The drone's front right leg is a hollow box, welded from two halves. Yours is the inboard half; 600 a year.

x is forward from the rotor centre, y outward to the right, z up from the ground. The outboard half fixes the leg's corners, rounded to 2.5 mm:
- z 268.5: (270, 95), (322, 60), (346, 84), (281, 117)
- z 154: (422, 130), (444, 117), (459, 139), (432, 154)
- z 16 to 6.5: 14 mm square about (386, 156)

The halves meet along the first and third corners. The top bears on the belly plate, under M5 threads at (314.9, 68.3) and (295.1, 81.7). The toe stands in a foot, held by an M5 screw from below into a square nut, 8 mm across and 4 mm high, shut between the halves.

A quarter of the full aircraft's weight is 88 N; in a bad landing this leg takes all 351 N, and some shock. It lives wet.

Glass-filled nylon, injection moulded, gives a stiff hollow leg once the halves are welded. An open half-shell can also be ribbed, which a closed tube can't.

Walls are 2.5 mm. Ribs 2 mm thick, no more than 39 mm apart, keep them from buckling. I estimate 13 to 16 MPa at 88 N; four times that in a one-legged landing is up to 64 MPa, against about 100 MPa at break when wet. With the shock on top, that wants a test.

Both bolts belong to this half, so their pull doesn't cross the weld. Near the top the seam therefore bows outboard, behind the bolts. The top is 4.5 mm thick, with 16 mm lugs, and each lug is bored for an 8 mm steel sleeve that takes the preload, since nylon creeps. Niches below let the screws in from the inboard side. At the toe a 3 mm sole carries the nut, with a slot for its screw that opens toward the seam.

The model, in CadQuery:

```python
"""Front right leg inner shell. Here y points left, so the brief's y counts negative; the shell is then drawn turned 15 degrees about z, anticlockwise from above."""

import math
import cadquery as cq

SIDES = (1, -1)  # left, right
CORNERS = ((-1, -1), (1, -1), (1, 1), (-1, 1))
CLEAR = {3: 3.4, 4: 4.5, 5: 5.5, 6: 6.6}
DRAFT = 1
RIB_DRAFT = 0.6
ROTOR_X = 516
ARM_Z = 295
FRAME_H, FRAME_Y, PLATE_T = 50, 133, 1.5
FRAME_LOW = ARM_Z - FRAME_H / 2
BELLY_Z = FRAME_LOW - PLATE_T
FOOT_H = 15
FOOT_SOCKET = 8.5
FRONT_TOE = (386, 156)
TOE_W = 14
LEG_END = FOOT_H - FOOT_SOCKET
FRONT_LEG = [
    (BELLY_Z, [(270, 95), (322, 60), (346, 84), (281, 117)]),
    (154, [(422, 130), (444, 117), (459, 139), (432, 154)]),
    (FOOT_H + 1, [(FRONT_TOE[0] + i * TOE_W / 2, FRONT_TOE[1] + j * TOE_W / 2) for i, j in CORNERS]),
]
LEG_WALL, LEG_CAP, LEG_SOLE, LEG_R, LEG_RIB, LEG_RIB_PITCH = 2.5, 4.5, 3, 2.5, 2, 45  # two ribbed shells, welded along two opposite edges
LEG_LUG_D, LEG_SLEEVE, LEG_SCREW_PITCH = 16, (5.3, 8), 24  # two bolts go through the inner shell's cap into the M5 threads above the belly plate, each in a sleeve that takes its preload
LEG_SEAM_BOW = 0.55  # at the top the seam passes behind the bolts' niches, by this share of the way to the outer corner
LEG_ROOT = (305, 75, -34)  # x, y and heading of the bolts
LEG_TURN = -15  # the shells are drawn turned by this, so that their moulds open along y
SLIP = 0.25


def outline(points, z, radius):
    """A level polygon with rounded corners."""
    wire = cq.Wire.makePolygon([(x, y, z) for x, y in points], close=True)
    face = cq.Face.makeFromWires(wire)
    return face.fillet2D(radius, face.Vertices()).outerWire()


def taper(length, draft=DRAFT):
    """What a moulded wall leans over this length."""
    return length * math.tan(math.radians(draft))


def spot(place, x=0, y=0, z=0):
    """Where a point of a placed piece lies."""
    return (place * cq.Location((x, y, z))).toTuple()[0]


def middle(corners):
    return tuple(sum(c) / len(corners) for c in zip(*corners))


def leg_corners(rows, z):
    """A leg's section at any height."""
    (z0, upper), (z1, lower) = next(pair for pair in zip(rows, rows[1:]) if z >= pair[1][0])
    share = (z - z0) / (z1 - z0)
    return [(a[0] + share * (b[0] - a[0]), a[1] + share * (b[1] - a[1])) for a, b in zip(upper, lower)]


def leg_inside(start, end, z):
    """The room's corners at a height between two sections; the wall is measured square to the leaning faces."""
    upper, lower, corners = ([cq.Vector(*corner) for corner in section] for section in (start[1], end[1], leg_corners((start, end), z)))
    sides = []
    for k in range(4):
        along = (corners[k] - corners[k - 1]).normalized()
        inward = cq.Vector(0, 0, 1).cross(along)
        lean = (lower[k] + lower[k - 1] - upper[k] - upper[k - 1]).dot(inward) / 2 / (start[0] - end[0])
        sides.append((corners[k] + inward * (LEG_WALL * math.hypot(1, lean)), along))
    inside = []
    for k in range(4):
        (p, a), (q, b) = sides[k], sides[(k + 1) % 4]
        corner = p + a * ((q - p).cross(b).z / a.cross(b).z)
        inside.append((corner.x, corner.y))
    return inside


def leg_rows():
    """The sections down to the toe's end, as the shells are drawn."""
    turned = cq.Location((0, 0, 0), (0, 0, 1), LEG_TURN)
    return [(z, [spot(turned, *corner)[:2] for corner in corners]) for z, corners in (*FRONT_LEG, (LEG_END, FRONT_LEG[-1][1]))]


def leg_bolts():
    x, y, heading = LEG_ROOT
    place = cq.Location((0, 0, 0), (0, 0, 1), LEG_TURN) * cq.Location((x, y, ARM_Z), (0, 0, 1), heading)
    return [spot(place, end * LEG_SCREW_PITCH / 2)[:2] for end in SIDES]


def tongue(at, d, length):
    """A level outline, round about a point and widening from there along y."""
    way = math.copysign(1, length)
    lean = math.radians(2 * DRAFT)
    x, y = d / 2 * math.cos(lean), -way * d / 2 * math.sin(lean)
    reach = d / 2 + taper(abs(length), 2 * DRAFT)
    return (
        cq.Workplane("XY", origin=at)
        .moveTo(-x, y)
        .threePointArc((0, -way * d / 2), (x, y))
        .lineTo(reach, length)
        .lineTo(-reach, length)
        .close()
    )


def leg_body():
    """The leg's skin with two lugs, and niches under them for washer and head."""
    rows = leg_rows()
    body = cq.Workplane(obj=cq.Solid.makeLoft([outline(corners, z, LEG_R) for z, corners in rows], True))
    # The small flat on the knee's tip, where the gate is cut off
    z, corners = rows[1]
    x, y = max(corners)
    body = body.cut(cq.Workplane("YZ", origin=(x - LEG_R, y, z)).rect(FRAME_H, FRAME_H).extrude(FRAME_H))
    for x, y in leg_bolts():
        body = body.union(tongue((x, y, BELLY_Z), LEG_LUG_D, LEG_LUG_D).extrude(-LEG_CAP))
        body = body.cut(tongue((x, y, BELLY_Z - LEG_CAP), LEG_LUG_D - 0.4, -FRAME_H).extrude(-FRAME_H))
    return body


def leg_side():
    """All that lies on the shell's side of the seam, which follows the outlines of skin and room as seen along y."""
    def outermost(corners, k, radius):
        corner = cq.Vector(*corners[k])
        before, after = ((cq.Vector(*corners[n]) - corner).normalized() for n in (k - 1, k + 1))
        return corner + (before + after) * (radius / before.cross(after).Length) + cq.Vector((k - 1) * radius, 0, 0)

    def seam(start, end, z):
        skin, room, walls = leg_corners((start, end), z), leg_inside(start, end, z), []
        for k in (0, 2):
            outer, inner = outermost(skin, k, LEG_R), outermost(room, k, LEG_R / 2)
            past = (outer - inner).normalized() * 0.5
            walls.append([cq.Vector((k - 1) * far, (outer + past).y, 0), outer + past, inner - past])
        bow = LEG_SEAM_BOW * (z > BELLY_Z - LEG_CAP)
        centre = (walls[0][-1] + walls[1][-1]) * ((1 - bow) / 2) + cq.Vector(*room[3]) * bow
        return [*walls[0], centre, *walls[1][::-1], cq.Vector(far, -far, 0), cq.Vector(-far, -far, 0)]

    rows, far = leg_rows(), 2 * ROTOR_X
    seams = [(z, seam(start, end, z)) for start, end in zip(rows, rows[1:]) for z in (start[0] - LEG_RIB / 4, end[0] + LEG_RIB / 4)]
    seams = [(BELLY_Z + FRAME_H, seams[0][1]), *seams, (LEG_END - FRAME_H, seams[-1][1])]
    wires = [cq.Wire.makePolygon([(p.x, p.y, z) for p in points], close=True) for z, points in seams]
    return cq.Workplane(obj=cq.Solid.makeLoft(wires, True))


def leg_room():
    """The cells between the shell's cap, ribs and sole; the lowest one holds the toe's nut."""
    rows = leg_rows()

    def web(low, high):
        x, y = middle(leg_corners(rows, min(max(low, LEG_END), BELLY_Z)))
        lean = taper(FRAME_H, RIB_DRAFT)
        corners = [(y - FRAME_H, low - lean), (y + FRAME_H, low + lean), (y + FRAME_H, high - lean), (y - FRAME_H, high + lean)]
        return cq.Workplane("YZ", origin=(x, 0, 0)).polyline(corners).close().extrude(FRAME_Y, both=True)

    cells = []
    for start, end in zip(rows, rows[1:]):
        count = math.ceil((start[0] - end[0]) / LEG_RIB_PITCH)
        sections = [outline(leg_inside(start, end, z), z, LEG_R / 2) for z in (start[0], end[0])]
        room = cq.Workplane(obj=cq.Solid.makeLoft(sections, True))
        for z in (end[0] + (start[0] - end[0]) * k / count for k in range(count + 1)):
            room = room.cut(web(z - (LEG_CAP if z > BELLY_Z - 1 else LEG_RIB / 2), z + (LEG_SOLE if z < LEG_END + 1 else LEG_RIB / 2)))
        for x, y in leg_bolts():
            room = room.cut(tongue((x, y, BELLY_Z), LEG_LUG_D + 2 * LEG_WALL, -FRAME_H).extrude(-(FRAME_H + 2 * LEG_CAP)))
        if end[0] == LEG_END:
            room = room.union(tongue((*middle(end[1]), LEG_END), CLEAR[5], CLEAR[5] / 2).extrude(LEG_SOLE + 1))
        cells += room.solids().vals()
    return cells


half = leg_body().intersect(leg_side())
for cell in leg_room():
    half = half.cut(cell)
for x, y in leg_bolts():
    r = (LEG_SLEEVE[1] + SLIP) / 2
    half = half.cut(cq.Solid.makeCone(r, r - taper(LEG_CAP, RIB_DRAFT), LEG_CAP, cq.Vector(x, y, BELLY_Z), cq.Vector(0, 0, -1)))

result = half.mirror("XZ")
```
